A polisher's vertical spindle turns in this fixed part, and the plate on top must run within 10 µm at 150 mm radius, from 15 to 30 °C. With heights from the base's top face, the base offers a 76 mm bore and four M8 threads on a 106 mm circle; two angular contact bearings, 62 mm outside and 16 wide, stand back to back with their outer rings' backs at 35 and 104 mm, and a steel spacer between the inner rings is ground to that same distance to set the preload; a 45 mm lock nut has radial screws at 9 mm that must be reached after assembly; and a seal carrier sits on top at 123 mm, centred on 80 mm, with four M4 screws on a 71 mm circle. A belt pulls with 300 N at 20 mm below the face, which puts 300 × 132 / 85 = 466 N on the lower bearing, and 120 are needed a year.

Accuracy rules this part, as 466 N is little for it. The bearings' centres are 85 mm apart, so each micron that the seats lie out of line tilts the spindle's axis by 150 / 85 = 1.8 µm at the plate's rim. That tilt stands still, so it is not run-out, which comes mainly from the spindle and its bearings; but seats out of line or out of round strain the outer rings, and the bearings then run less true. Both seats are therefore ground in one holding, with 2 mm relief grooves where the wheel runs out.

I chose cast iron because it expands much like the steel spacer. Aluminium would grow 69 mm × 15 K × 11 × 10⁻⁶ = 0.011 mm more over the temperature range, and shift the preload. It is sand cast round a core, then turned all over.

The bore narrows to 54 mm between the seats, which gives each outer ring a 4 mm shoulder. Outside, the 80 mm body leaves 9 mm round the bearings, enough for the carrier's M4 threads. A flange of 128 × 14 mm takes the M8 screws, and a 5.5 mm hole through it lets a key reach the lock nut's screws.

The model, in CadQuery:

```python
"""Spindle housing. Heights are over the bench; the base's top face lies at z = 94."""

import cadquery as cq

BASE_TOP = 94
QUILL_SEAT = 62.01  # 62 H6: the outer rings slide
SLIP_FIT = 0.02  # a pilot is so much under its bore
LOWER_BEARING, UPPER_BEARING = 129, 198  # the outer rings' backs
GREASE_RING_T = 3
SEAT_RELIEF = (2, 0.4)  # the grinding wheel runs out here: width, depth
QUILL_D, QUILL_TOP, QUILL_FLANGE_D, QUILL_FLANGE_T, QUILL_SPIGOT, QUILL_BOLT_R = 80, 217, 128, 14, 76, 53
QUILL_LOW, QUILL_WAIST, QUILL_KEY_HOLE = 89, 54, 5.5  # a key reaches the lock nut's screws through the flange
QUILL_ROUNDING = 4
CARRIER_SCREW_R = 35.5
CARRIER_TAPPED = 12
CLEAR = {3: 3.4, 4: 4.5, 5: 5.5, 6: 6.6, 8: 9}
PITCH = {3: 0.5, 4: 0.7, 5: 0.8, 6: 1, 8: 1.25, 10: 1.5}
CORE = {3: 2.5, 4: 3.3, 5: 4.2, 6: 5, 8: 6.8, 10: 8.5}
BEARING_B = 16  # width
PRELOAD_GRUB_AT = 7  # from the pressing face
NUT_FACE = LOWER_BEARING - BEARING_B - GREASE_RING_T


def tapped(d, depth):
    """A blind tapped hole, down from z = 0, drilled three pitches deeper."""
    floor = -depth - 3 * PITCH[d]
    return (
        cq.Workplane("XZ")
        .moveTo(0, 0)
        .lineTo(d / 2, 0)
        .lineTo(d / 2, -depth)
        .lineTo(CORE[d] / 2, -depth)
        .lineTo(CORE[d] / 2, floor)
        .lineTo(0, floor - 0.3 * CORE[d])
        .close()
        .revolve(360, (0, 0), (0, 1))
    )


seat, waist, flange_top = QUILL_SEAT / 2, QUILL_WAIST / 2, BASE_TOP + QUILL_FLANGE_T
spigot, (width, depth) = (QUILL_SPIGOT - SLIP_FIT) / 2, SEAT_RELIEF

housing = (
    cq.Workplane("XZ")
    .moveTo(seat + 1, QUILL_LOW)
    .lineTo(spigot - 1, QUILL_LOW)
    .lineTo(spigot, QUILL_LOW + 1)
    .lineTo(spigot, BASE_TOP)
    .lineTo(QUILL_FLANGE_D / 2, BASE_TOP)
    .lineTo(QUILL_FLANGE_D / 2, flange_top - 1)
    .lineTo(QUILL_FLANGE_D / 2 - 1, flange_top)
    .lineTo(QUILL_D / 2 + QUILL_ROUNDING, flange_top)
    .tangentArcPoint((QUILL_D / 2, flange_top + QUILL_ROUNDING), relative=False)
    .lineTo(QUILL_D / 2, QUILL_TOP - 1)
    .lineTo(QUILL_D / 2 - 1, QUILL_TOP)
    .lineTo(seat + 0.4, QUILL_TOP)
    .lineTo(seat, QUILL_TOP - 1)
    .lineTo(seat, UPPER_BEARING)
    .lineTo(waist, UPPER_BEARING)
    .lineTo(waist, LOWER_BEARING)
    .lineTo(seat, LOWER_BEARING)
    .lineTo(seat, NUT_FACE - 1)
    .lineTo(seat + 1, NUT_FACE - 4)
    .close()
    .revolve(360, (0, 0), (0, 1))
)

for z in (UPPER_BEARING, LOWER_BEARING - width):
    housing = housing.cut(cq.Workplane("XY", origin=(0, 0, z)).circle(seat + depth).extrude(width))

bolt_holes = (
    cq.Workplane("XY", origin=(0, 0, BASE_TOP))
    .polarArray(QUILL_BOLT_R, 45, 360, 4)
    .circle(CLEAR[8] / 2)
    .extrude(QUILL_FLANGE_T)
)
housing = housing.cut(bolt_holes)

carrier_hole = tapped(4, CARRIER_TAPPED).val()
carrier_holes = (
    cq.Workplane("XY", origin=(0, 0, QUILL_TOP))
    .polarArray(CARRIER_SCREW_R, 45, 360, 4)
    .eachpoint(lambda loc: carrier_hole.moved(loc), True)
)
housing = housing.cut(carrier_holes)

key_hole = (
    cq.Workplane("XZ", origin=(0, -QUILL_FLANGE_D / 2, NUT_FACE - PRELOAD_GRUB_AT))
    .circle(QUILL_KEY_HOLE / 2)
    .extrude(-QUILL_FLANGE_D / 2)
)
housing = housing.cut(key_hole)

result = housing
```
